This gear carries the drive from a motor pinion to the centre gear of a robot's turning axis. Datum is the lower face of those two gears, whose teeth reach from 0 to 22 mm. Both are spur gears of module 2. The pinion has 22 teeth and its axis is 70 mm from yours; the centre gear has 50 teeth, 98 mm away on the opposite side.

Yours turns on a double-row angular-contact ball bearing, 17 x 40 x 17.5 mm, which stands on a fixed boss from 1 to 18.5 mm. Directly above it the fixed axle widens to 22 mm. The axis is upright.

The pinion gives 12 N m steadily and 33 N m at peak, in both directions; you turn at about 1,730 rpm in oil. The gear has to enter the housing through a 104 mm bore. One per robot, 1,000 a year.

The two centre distances leave one answer: 48 teeth of module 2. The tips are then 100 mm across, which passes the 104 mm bore.

At peak the tooth force is 33 / 0.022 = 1,500 N. An idler's teeth bend both ways in every turn. With a 20 mm face the root stress is about 90 MPa, low for case-hardened 16MnCr5. The face is 1 mm short of its mates at each end, so small height errors cost no contact.

The blank is turned, hobbed and case-hardened. Then the bearing seat is ground to 39.99 mm, a light press on the outer ring, and a gear maker grinds the flanks.

At the top the bore steps in to 35 mm, leaving a lip 2.5 mm thick. It rests on the bearing's outer ring and carries the gear's weight, and it clears the 22 mm axle. No hub or keyway is needed, since no torque passes through the bore.

The model, in FreeCAD:

```python
"""Idler, drawn upside down: z = 0 is its top face, 21 mm above the datum, and z points down."""

import math
import FreeCAD as App
import Part
from FreeCAD import Vector


def polar(radius, angle, z=0):
    return Vector(radius * math.cos(math.radians(angle)), radius * math.sin(math.radians(angle)), z)


LEAD = 0.5  # lead-in chamfer
RING_PRESS = 0.01  # of bearing rings
BACKLASH = 0.04  # off each tooth, as finished. A gear maker hobs 0.1 full, and after hardening grinds the spur flanks crowned and laps the bevels in pairs; the programs cut them to size
BEARING_D, BEARING_WIDTH = 40, 17.5  # 3203

module, teeth, width = 2, 48, 20
radius = module * teeth / 2
tip = radius + module


def flank_angle(r):
    """Half the angle that a 20 degree involute tooth takes at this radius, in degrees."""
    involute, pressure = lambda a: math.tan(a) - a, math.radians(20)
    base = radius * math.cos(pressure)
    at_pitch = (math.pi / 2 - BACKLASH / module) / teeth
    return math.degrees(at_pitch + involute(pressure) - involute(math.acos(base / r)))


def cut_teeth(wheel):
    """A tooth stands on +x."""
    root, high = tip - 2.25 * module, tip + 0.1
    pitch = 360 / teeth
    radii = (root, 0.55 * root + 0.45 * high, high)
    a = [polar(r, flank_angle(r), -1) for r in radii]
    b = [polar(r, pitch - flank_angle(r), -1) for r in radii]
    edges = [
        Part.Arc(*a).toShape(),
        Part.Arc(a[2], polar(high, pitch / 2, -1), b[2]).toShape(),
        Part.Arc(b[2], b[1], b[0]).toShape(),
        Part.LineSegment(b[0], a[0]).toShape(),
    ]
    gap = Part.Face(Part.Wire(edges)).extrude(Vector(0, 0, width + 2))
    return wheel.cut([gap.rotated(Vector(0, 0, 0), Vector(0, 0, 1), k * pitch) for k in range(teeth)])


r = (BEARING_D - RING_PRESS) / 2
lip = width - BEARING_WIDTH
gear_rim = [(tip - 0.3, 0), (tip, 0.3), (tip, width - 0.3), (tip - 0.3, width)]
gear_profile = [(r - 2.5, 0), *gear_rim, (r + LEAD, width), (r, width - LEAD), (r, lip), (r - 2.5, lip)]

# The seam lies in a gap between two teeth
seam = 180 / teeth
points = [Vector(x, 0, z) for x, z in gear_profile]
profile = Part.Face(Part.makePolygon(points + points[:1]))
wheel = profile.revolve(Vector(0, 0, 0), Vector(0, 0, 1), 360)
wheel = wheel.rotated(Vector(0, 0, 0), Vector(0, 0, 1), seam)

result = cut_teeth(wheel)
Part.show(result)
```
